- This piece covers the back of a knitted data glove. It guides five flat sensor leads onto the fingers and lies under the housing's sewn-on plate.
- Datum, on the cloth laid flat: x from the glove's long axis toward the little finger, y from the cuff's free edge toward the fingertips.
- Leads, 4.5 × 0.6 mm, go under it at index (−41.5, 92), middle (−10.5, 100.5), ring (17, 97.5), little (35, 95) and thumb (−74, 42.5).
- The plate sits flat round (0, 60). From there the hand falls by 7° at the index lead, 25° at the little finger's and 58° at the thumb's.
- Sensors, 8.8 × 3.4 mm in section, are drawn through on the ends of their leads for every wash.
- A fist stretches the back by up to 45%; the thumb swings through 50°.
- It is sewn along its edges, and must not fray.
- 2,000 a year, with no budget for a cutting die.

Stretch, stitches and washing point to synthetic leather on a stretch backing, 0.8 mm thick. A laser cuts it in one piece and seals the backing's edge, so no die is needed. The leather's face must be polyurethane, never PVC, which gives off corrosive, poisonous hydrogen chloride under the laser.

Four tabs run out over the fingers and a branch runs to the thumb. The middle tab is 18.5 mm wide and reaches y = 123.5, which leaves a tunnel of about 21 mm beyond its slit to keep the lead on the finger.

Each lead has a slit of 7 × 4.5 mm with 1.5 mm corners, turned to the lead's direction. Its edge measures about 20 mm and the sensor's section about 24 mm round, so the slit stretches by some 16% to let the sensor pass, then springs back. The round corners keep it from tearing.

The sheet is then set over a warm form. Gentle bends, with inside radii of 5 to 80 mm, follow the hand, and the middle stays flat for the plate.

The part in FreeCAD (millimetres):

```python
"""Overlay. Set over a warm form."""

import math
import FreeCAD as App
import Part
from FreeCAD import Vector

TRIM = 0.8  # thickness of the sheet
OVERLAY_PLAN = [(-52.5, 103, 0.8), (-36, 110.5, 0.8), (-32, 102.5, 6), (-22.5, 103, 3), (-20, 123.5, 0.8), (-1.5, 123.5, 0.8), (-1.5, 104, 2.5), (5, 104, 3),
                (11.5, 120.5, 0.8), (24.5, 117.5, 0.8), (24, 98, 1.5), (28.5, 97, 1.5), (36, 109.5, 0.8), (47.5, 104.5, 0.8), (37, 83, 15), (21, 68, 6),
                (21, 43, 4), (-40, 43, 10), (-59, 33, 8), (-77.5, 35.5, 10), (-89, 47.5, 0.8), (-82.5, 53.5, 1.5), (-88, 62, 0.8), (-85, 65, 0.8),
                (-67.5, 46.5, 8), (-51.5, 48.5, 7), (-49.5, 77, 30)]
OVERLAY_BASE = (0, 60)
OVERLAY_BENDS = [((-11, 40), (-27.5, 106), 3, 80), ((-22, 40), (-39.5, 112), 4, 50), ((-35, 40), (-48.5, 109), 14, 20), ((-42, 38), (-53, 73), 22, 10),  # index side
                 ((-50.5, 31), (-55, 53), -21, 10), ((-59, 27), (-66.5, 52), 36, 12), ((-71.5, 30), (-87, 53), 21, 15),  # thumb
                 ((-24, 107.5), (0.5, 108), 5, 26), ((-23.5, 110.5), (-11.5, 126), 33, 5), ((-8.5, 126), (0.5, 111), 28, 6),  # middle tab
                 ((2.5, 106), (24.5, 62), 12, 14), ((4.5, 106.5), (17.5, 122), 28, 5), ((20, 121), (26, 103), 25, 5),  # ring tab
                 ((26, 99), (35.5, 78), 13, 10), ((28.5, 100), (42, 109.5), 25, 7), ((44.5, 108), (40.5, 85), 20, 7)]  # little tab
SLIT = (7, 4.5, 1.5)  # it stretches over a sensor, so that all the electrics come off for washing
SLITS = {"index": ((-41.5, 92), 9), "middle": ((-10.5, 100.5), 0), "ring": ((17, 97.5), -5), "little": ((35, 95), -27), "thumb": ((-74, 42.5), 40)}  # middle and turn


def rounded(corners):
    """A flat face through (x, y, radius) corners."""
    points = [Vector(x, y, 0) for x, y, radius in corners]
    arcs = []
    for k, (x, y, radius) in enumerate(corners):
        corner = points[k]
        back = (points[k - 1] - corner).normalize()
        ahead = (points[(k + 1) % len(points)] - corner).normalize()
        half = back.getAngle(ahead) / 2
        reach = radius / math.tan(half)
        middle = corner + (back + ahead).normalize() * (radius / math.sin(half) - radius)
        arcs.append((corner + back * reach, middle, corner + ahead * reach))
    edges = []
    for k, arc in enumerate(arcs):
        edges.append(Part.Arc(*arc).toShape())
        edges.append(Part.LineSegment(arc[2], arcs[(k + 1) % len(arcs)][0]).toShape())
    return Part.Face(Part.Wire(edges))


class Bend:
    def __init__(self, start, end, angle, radius):
        self.start = Vector(*start)
        self.end = Vector(*end)
        self.angle = angle
        self.radius = radius
        self.length = (self.end - self.start).Length
        self.allowance = math.radians(abs(angle)) * (radius + TRIM / 2)

    def across(self, share):
        """A place in the flat sheet, this share of the way through the bend, with y along its line."""
        line = self.end - self.start
        rotation = App.Rotation(Vector(0, 0, 1), math.degrees(math.atan2(line.x, -line.y)))
        shift = Vector((share - 0.5) * self.allowance, 0, 0)
        return App.Placement((self.start + self.end) * 0.5 + rotation.multVec(shift), rotation)

    def band(self):
        place, x, y = self.across(0.5), self.allowance / 2, self.length / 2
        corners = [(-x, -y), (x, -y), (x, y), (-x, y), (-x, -y)]
        return Part.Face(Part.makePolygon([place.multVec(Vector(*c)) for c in corners]))

    def turn(self, share):
        """How the sheet at that place moves as it is bent."""
        pivot = Vector(0, 0, -self.radius if self.angle > 0 else self.radius + TRIM)
        rotation = App.Rotation(Vector(0, 1, 0), self.angle * share)
        return self.across(0) * App.Placement(Vector(0, 0, 0), rotation, pivot) * self.across(share).inverse()


def overlay_fields():
    """The overlay's flats and its bends, each with the move that takes it from the pattern to the glove."""
    bends = [Bend(*bend) for bend in OVERLAY_BENDS]
    fields = pattern.cut([bend.band() for bend in bends]).Faces

    def nearest(point):
        return min(range(len(fields)), key=lambda k: fields[k].distToShape(Part.Vertex(point))[0])

    moves, before = {nearest(Vector(*OVERLAY_BASE)): App.Placement()}, []
    for bend in bends:
        before.append(moves[nearest(bend.across(0).Base)])
        moves[nearest(bend.across(1).Base)] = before[-1] * bend.turn(1)
    return [(fields[k], move) for k, move in moves.items()], list(zip(bends, before))


def on_overlay(at, turn=0.0):
    """The place, in the overlay's axes, to which a point of its flats comes."""
    here = App.Placement(Vector(*at), App.Rotation(Vector(0, 0, 1), turn))
    return min(flats, key=lambda flat: flat[0].distToShape(Part.Vertex(here.Base))[0])[1] * here


count = 10


def section(bend, share, move):
    place, reach = bend.across(share), bend.length / 2
    line = Part.LineSegment(place.multVec(Vector(0, -reach, 0)), place.multVec(Vector(0, reach, 0))).toShape()
    line = max(line.common(pattern).Edges, key=lambda edge: edge.Length)
    ends = sorted((v.Point for v in line.Vertexes), key=lambda end: (end - bend.start).Length)
    if share in (0, 1):  # the bend meets the flats at their own corners
        ends = [min(corners, key=lambda corner: (corner - end).Length) for end in ends]
    points = ends + [end + Vector(0, 0, TRIM) for end in ends[::-1]]
    return Part.makePolygon([move.multVec(point) for point in points + points[:1]])


pattern = rounded(OVERLAY_PLAN)
flats, bends = overlay_fields()
corners = [v.Point for face, move in flats for v in face.Vertexes]
fields = [face.extrude(Vector(0, 0, TRIM)).transformed(move.toMatrix()) for face, move in flats]
fields += [Part.makeLoft([section(bend, k / count, move * bend.turn(k / count)) for k in range(count + 1)], True, False, False, 8)
           for bend, move in bends]

# The skin of the sheet: all faces but those where a flat and a bend meet
faces = [(face, face.CenterOfMass) for field in fields for face in field.Faces]
skin = Part.makeCompound([face for face, centre in faces
                          if sum((centre - other).Length < 0.001 for _, other in faces) == 1])
skin.sewShape()
overlay = Part.makeSolid(skin.Shells[0])

length, width, radius = SLIT
slit = rounded([(-length / 2, -width / 2, radius), (length / 2, -width / 2, radius),
                (length / 2, width / 2, radius), (-length / 2, width / 2, radius)])
slit = slit.translated(Vector(0, 0, -3 * TRIM)).extrude(Vector(0, 0, 6 * TRIM))
overlay = overlay.cut([slit.transformed(on_overlay(*place).toMatrix()) for place in SLITS.values()])

result = overlay
Part.show(result)
```
